- Drives the turning head of a hospital robot from a servo beside its neck.
- Datum: the servo's axis, at the upper face of its horn.
- Horn: aluminium disc, 21 mm across and 3 mm thick, four M3 threads on a 14 mm circle. Screws go in from above.
- Mating gear: aluminium, 34 teeth, module 1.5, pressure angle 20°. Its face runs from the datum to 8 mm above it, on a parallel axis 45 mm away.
- The servo can be shifted on its screws to set the mesh.
- Servo: 2 N·m at stall, 270° of travel. The head needs 180°.
- It works beside patients' beds and gets no grease.
- Five a year.

The axes fix the tooth count: 2 × 45 / 1.5 − 34 = 26. The head's 180° then take 180 × 34 / 26 = 235° of the servo's 270.

I choose acetal, because it runs dry and quietly on aluminium. At stall, 2 N·m on a 19.5 mm pitch radius is 103 N on a tooth. Over 8 mm of face that bends the tooth root with about 25 MPa, which acetal stands.

The pinion is 10 mm high. The lowest 2 mm hold a recess of 21.05 mm that fits over the horn and centres the teeth; the screws in their 3.2 mm holes only clamp and drive. The other 8 mm match the gear's face. There is a 6 mm bore in the middle. The teeth are thinned by 0.15 mm for backlash. The blank is turned with its recess, so teeth and seat share one axis, and then hobbed.

The part in CadQuery (millimetres):

```python
"""Pan pinion. Its lower face is at z = 0, and the datum, the horn's upper face, at z = 2."""

import math
import cadquery as cq

HORN_PCD = 14
HORN_PILOT = (21.05, 2)
MODULE = 1.5
PINION_TEETH = 26
GEAR_W = 8
BACKLASH = 0.15


def gear_outline(teeth):
    """Involute teeth of 20 degrees, one of them on the x axis."""
    pitch = MODULE * teeth / 2
    base, tip, root = pitch * math.cos(math.radians(20)), pitch + MODULE, pitch - 1.25 * MODULE

    def involute(r):
        a = math.acos(min(base / r, 1))
        return math.tan(a) - a

    def half(r):
        return (math.pi * MODULE / 2 - BACKLASH) / (2 * pitch) + involute(pitch) - involute(r)

    def polar(r, a):
        return (r * math.cos(a), r * math.sin(a))

    radii, step = [root + (tip - root) * k / 4 for k in range(5)], 2 * math.pi / teeth
    outline = cq.Workplane("XY").moveTo(*polar(root, -half(root)))
    for a in (k * step for k in range(teeth)):
        outline = (
            outline
            .spline([polar(r, a - half(r)) for r in radii[1:]], includeCurrent=True)
            .threePointArc(polar(tip, a), polar(tip, a + half(tip)))
            .spline([polar(r, a + half(r)) for r in radii[-2::-1]], includeCurrent=True)
            .threePointArc(polar(root, a + step / 2), polar(root, a + step - half(root)))
        )
    return outline.close()


PINION_W = GEAR_W + HORN_PILOT[1]

pinion = (
    gear_outline(PINION_TEETH)
    .extrude(PINION_W)
    .cut(cq.Workplane("XY").circle(HORN_PILOT[0] / 2).extrude(HORN_PILOT[1]))  # centres it on the horn
    .faces(">Z").workplane(origin=(0, 0, PINION_W))
    .hole(6)
    .faces(">Z").workplane(origin=(0, 0, PINION_W))
    .polarArray(HORN_PCD / 2, 0, 360, 4)
    .hole(3.2)
)

result = pinion
```
